A levelling link on a palletizing robot ends in an aluminium eye with a roller bearing inside. After assembly the eye's outer end is open to brick dust, and this part closes it.

- Eye: bore 67.97 mm, boss 88.6 mm across at its flat end face.
- Inside, the head of the screw that holds the bearing comes to 22 mm below that face. It turns against the eye as the link swings, so nothing may touch it.
- No working load, but the part must not shake loose, and it travels with the arm.
- It goes in last, from outside, and comes off only when the bearing is changed.
- 0 to 45 °C; 300 needed a year.

With no load to carry, the cap only has to stay in, keep dust out and come off when the bearing is changed. I turn it from 6061, which expands with the aluminium eye, so the fit keeps its grip from 0 to 45 °C.

The plug is 68.03 mm in the 67.97 bore, an interference of 0.06 mm that holds without screws or glue. It goes 12 mm deep and ends 10 mm short of the turning screw head. A 1 mm chamfer starts it square.

The rim is 88 mm across, just inside the boss's 88.6, and stops the press against the end face. It is 14 mm high, with its outer edge broken by 2 mm. The cap is solid but for a blind thread and weighs about 0.34 kg, which is little beside the link.

For a bearing change, a slide hammer draws the cap off by an M10 thread 16 mm deep in the middle of its outer face. The fit presses at about 13 MPa over some 10 mm of length, so at a friction of 0.15 it takes about 4 kN to pull, and a smooth cap would give a puller no hold. The hole is blind, so that no dust gets through: it is drilled 20.5 mm deep of the 26, which leaves about 3 mm under the drill's point.

CAD program (FreeCAD, mm):

```python
"""Horn cap."""

import FreeCAD as App
import Part
from FreeCAD import Vector

PRESS = 0.03
PITCH = {4: 0.7, 5: 0.8, 6: 1, 8: 1.25, 10: 1.5, 12: 1.75, 16: 2, 20: 2.5, 24: 3}
SMALL_BEARING_OUTSIDE = 68


def chamfered(profile):
    """The half section of (diameter, z) corners; a third number is that corner's chamfer."""
    points = []
    for before, (d, z, *broken), after in zip(profile[-1:] + profile, profile, profile[1:] + profile[:1]):
        corner = Vector(d / 2, 0, z)
        if broken:
            for p in (before, after):
                along = (Vector(p[0] / 2, 0, p[1]) - corner).normalize()
                points.append(corner + along * broken[0])
        else:
            points.append(corner)
    return points


def turned(profile):
    points = chamfered(profile)
    face = Part.Face(Part.makePolygon(points + points[:1]))
    return face.revolve(Vector(0, 0, 0), Vector(0, 0, 1), 360)


def drill(piece, top, d, depth):
    """Drills and taps a blind hole down the axis of the piece."""
    for diameter, deep in ((d - PITCH[d], depth + 3 * PITCH[d]), (d, depth)):
        piece = piece.cut(Part.makeCylinder(diameter / 2, deep, Vector(0, 0, top - deep)))
    return piece


HORN_CAP = [(0, -12), (SMALL_BEARING_OUTSIDE + PRESS, -12, 1), (SMALL_BEARING_OUTSIDE + PRESS, 0), (88, 0, 0.5), (88, 14, 2), (0, 14)]

PULLER_THREAD = (14, 10, 16)  # for a slide hammer; blind, to keep dust out

result = drill(turned(HORN_CAP), *PULLER_THREAD)
Part.show(result)
```
